Each motor controller box on a field robot hangs beside a frame beam on two upright supports. This is one support. Heights are from the beam's underside; the beam is 120 mm high.

- Weld to the beam's flat outer side.
- Hold the box by two M6 screws at heights 138 and 248 mm, on one vertical line.
- The screws are 16 mm long and first pass through 10 mm of box and back plate. One person must be able to change a box, without loose nuts to hold behind it.
- Carry half of a 5 kg box through shocks of 5 g in any direction.
- Stand outdoors in spray and mud.
- 16 are needed a year.

Both screws sit above the 120 mm beam, so the support must stand up past it like a short post. A flat S355 bar, 30 × 6 mm and 270 mm long, is enough. It starts 8 mm above the beam's lower edge, laps 112 mm of its side for welding, and rises 158 mm above it.

Half the box at 5 g pushes with about 125 N. Acting between the screws, 73 mm above the beam, it gives 125 × 73 / 180 mm³ = 51 N/mm².

The two holes are tapped M6, so no nuts are needed. After 10 mm of box and plate, a 16 mm screw has 6 mm left, which just fills the bar's thickness. The bar is laser cut with 3 mm corners, then tapped.

The part in build123d (millimetres):

```python
"""Box bar.

x runs along the beam, y up and z out from the beam's side; y = 0 lies 153 above the beam's underside.
BOX_Z and BOX_BAR_Z are heights above the ground, where the beam's underside is at 712.
"""

from math import radians, tan
from build123d import *

Z = Vector(0, 0, 1)
ON = (Align.CENTER, Align.CENTER, Align.MIN)


def frame(origin, z=Z, x=None):
    return Plane(origin, x_dir=x, z_dir=z).location


BOX_Z = 865
BOX_SCREWS = (-15, 95)
BOX_BAR_W, BOX_BAR_T, BOX_BAR_Z = 30, 6, (720, 990)


def drill(d, depth, along, *mouths, tip=False):
    """Holes from their mouths; tip leaves the drill's point in a blind one."""
    for mouth in mouths:
        with Locations(frame(mouth, along)):
            Cylinder(d / 2, depth, align=ON, mode=Mode.SUBTRACT)
        if tip:
            with Locations(frame(Vector(mouth) + along * depth, along)):
                Cone(d / 2, 0, d / 2 / tan(radians(59)), align=ON, mode=Mode.SUBTRACT)


def pierce(d, spots, z0=0, z1=30):
    """Holes along z at (x, y)."""
    drill(d, z1 - z0, Z, *[(x, y, z0) for x, y in spots])


def block(x, y, z, radius=0, mode=Mode.ADD):
    """A block between (from, to) on each axis, with rounded corners seen along z."""
    with BuildSketch(Plane.XY.offset(min(z))) as outline:
        with Locations((sum(x) / 2, sum(y) / 2)):
            size = abs(x[1] - x[0]), abs(y[1] - y[0])
            RectangleRounded(*size, radius) if radius else Rectangle(*size)
    extrude(outline.sketch, abs(z[1] - z[0]), mode=mode)


def about(size, middle=0):
    return middle - size / 2, middle + size / 2


with BuildPart() as part:
    block(about(BOX_BAR_W), [z - BOX_Z for z in BOX_BAR_Z], (0, BOX_BAR_T), 3)
    pierce(6, [(0, y) for y in BOX_SCREWS])

result = part.part
```
